It joins a badge gripper, a distance sensor and a spring plunger to the end of a robot's hollow shaft. Heights are below the shaft's end face; y points to the back.

- Shaft: 16 mm, with a flat 1 mm deep on the +y side that runs 18 mm up from the end. A stop collar sits 24 mm up and may be touched.
- Two air hoses and a lead leave the shaft's bore and need about 30 mm to bend.
- Gripper: 23 wide (34 from 61 down), 16.4 deep, centred on the axis, from 30 to 68 down. M3 screws pass through it from the front at x ±7.5, 48 down.
- Its jaws hang to 82 down and close to 13 mm apart.
- Plunger: M5, on the axis between the jaws, seated 82 down.
- Sensor behind, on M3 screws at 28 and 60 down.
- The tool must always go back at the same angle. Total load is a few newtons.
- Ten a year.

Clamp, gripper seat and plunger seat must share one axis, so they are one piece of 6061, milled from bar and anodised.

The clamp is 32 mm wide and 22 mm high, with a reamed 16.02 mm bore. A 3.5 mm slit at the front lets an M4 screw close it. At the back an M4 set screw bears on the shaft's flat and fixes the angle.

A stem 26 mm wide runs down behind the gripper. Its front face is 8.2 mm from the axis, half the gripper's depth, which centres the gripper. The space under the shaft's end stays open for the hoses. The stem is 7.8 mm thick, so the M3 threads for gripper and sensor have 2.6 diameters of metal.

At its foot a toe reaches forward under the gripper and carries the plunger's M5 thread on the axis. It is 10 mm wide, which leaves 1.5 mm to each closed jaw.

CAD program (FreeCAD, mm):

```python
"""Tool adapter. z points up, and the shaft's end face lies at z = 178, with its axis at x = y = 0."""

import FreeCAD as App
import Part
from FreeCAD import Vector

UP, DOWN, RIGHT, LEFT, BACK, FRONT = (Vector(0, 0, 1), Vector(0, 0, -1), Vector(1, 0, 0),
                                      Vector(-1, 0, 0), Vector(0, 1, 0), Vector(0, -1, 0))
CLEAR = {3: 3.4, 4: 4.5, 5: 5.5, 6: 6.6, 8: 9}  # ISO 273 medium
SINK = {3: 6.5, 4: 8, 5: 10, 6: 11, 8: 15}  # counterbores for ISO 4762
LEAD_IN = 0.5
QUILL_D = 16
CLAMP_Z, CLAMP_W, CLAMP_Y, SLIT, CLAMP_SCREW_Y = (180, 202), 32, (-19, 16), 3.5, -13
STEM_W, STEM_Y, STEM_Z, TOE_W, TOE_H = 26, 8.2, 96, 10, 6
GRIPPER_SCREWS = [(-7.5, 130), (7.5, 130)]
SENSOR_SCREWS = (118, 150)


def drill(part, holes):
    """Cuts holes into the part. Threads are plain, at the major diameter."""
    for at, way, d, depth in holes:
        part = part.cut(Part.makeCylinder(d / 2, depth, Vector(*at), way))
    return part


def block(x0, x1, y0, y1, z0, z1):
    return Part.makeBox(x1 - x0, y1 - y0, z1 - z0, Vector(x0, y0, z0))


def corners(part, heights):
    """The edges along y at the given heights."""
    mid = sum(CLAMP_Y) / 2
    return [e for e in part.Edges
            if abs(e.CenterOfMass.y - mid) < 0.01 and any(abs(e.CenterOfMass.z - z) < 0.01 for z in heights)]


def lead_in(part, d, z, way):
    """Chamfers the mouth of a bore that opens toward way (1 up, -1 down)."""
    points = [(0, z), (d / 2 + LEAD_IN, z), (d / 2, z - way * LEAD_IN), (0, z - way * LEAD_IN), (0, z)]
    profile = Part.Face(Part.makePolygon([Vector(0, -r, h) for r, h in points]))
    return part.cut(profile.revolve(Vector(0, 0, 0), UP, 360))


CLAMP_MID = sum(CLAMP_Z) / 2
ADAPTER_HOLES = ([((x, STEM_Y, z), BACK, 3, CLAMP_Y[1] - STEM_Y) for x, z in GRIPPER_SCREWS]
                 + [((0, STEM_Y, z), BACK, 3, CLAMP_Y[1] - STEM_Y) for z in SENSOR_SCREWS]
                 + [((0, 0, STEM_Z), UP, 5, TOE_H),
                    ((0, 0, CLAMP_Z[1]), DOWN, QUILL_D + 0.02, CLAMP_Z[1] - CLAMP_Z[0]),
                    ((0, CLAMP_Y[1], CLAMP_MID), FRONT, 4, CLAMP_Y[1] - QUILL_D / 2 + 0.5),
                    ((CLAMP_W / 2, CLAMP_SCREW_Y, CLAMP_MID), LEFT, CLEAR[4], (CLAMP_W - SLIT) / 2),
                    ((CLAMP_W / 2, CLAMP_SCREW_Y, CLAMP_MID), LEFT, SINK[4], 4.5),
                    ((-CLAMP_W / 2, CLAMP_SCREW_Y, CLAMP_MID), RIGHT, 4, (CLAMP_W - SLIT) / 2)])

side = [(CLAMP_W / 2, CLAMP_Z[1]), (CLAMP_W / 2, CLAMP_Z[0]), (STEM_W / 2, CLAMP_Z[0] - 8), (STEM_W / 2, STEM_Z)]
outline = side + [(-x, z) for x, z in side[::-1]] + side[:1]
face = Part.Face(Part.makePolygon([Vector(x, CLAMP_Y[0], z) for x, z in outline]))
adapter = face.extrude(Vector(0, CLAMP_Y[1] - CLAMP_Y[0], 0))
adapter = adapter.makeFillet(10, corners(adapter, [CLAMP_Z[0] - 8]))
adapter = adapter.makeFillet(1, corners(adapter, [STEM_Z, CLAMP_Z[1]]))

adapter = adapter.cut(block(-CLAMP_W, CLAMP_W, CLAMP_Y[0], STEM_Y, STEM_Z, CLAMP_Z[0]))
toe = block(-TOE_W / 2, TOE_W / 2, -TOE_W / 2, STEM_Y, STEM_Z, STEM_Z + TOE_H)  # carries the plunger between the jaws
adapter = adapter.fuse(toe).removeSplitter()
adapter = adapter.cut(block(-SLIT / 2, SLIT / 2, CLAMP_Y[0], -QUILL_D / 2 + 1, *CLAMP_Z))
adapter = drill(adapter, ADAPTER_HOLES)
adapter = lead_in(adapter, QUILL_D + 0.02, CLAMP_Z[1], 1)

result = adapter
Part.show(result)
```
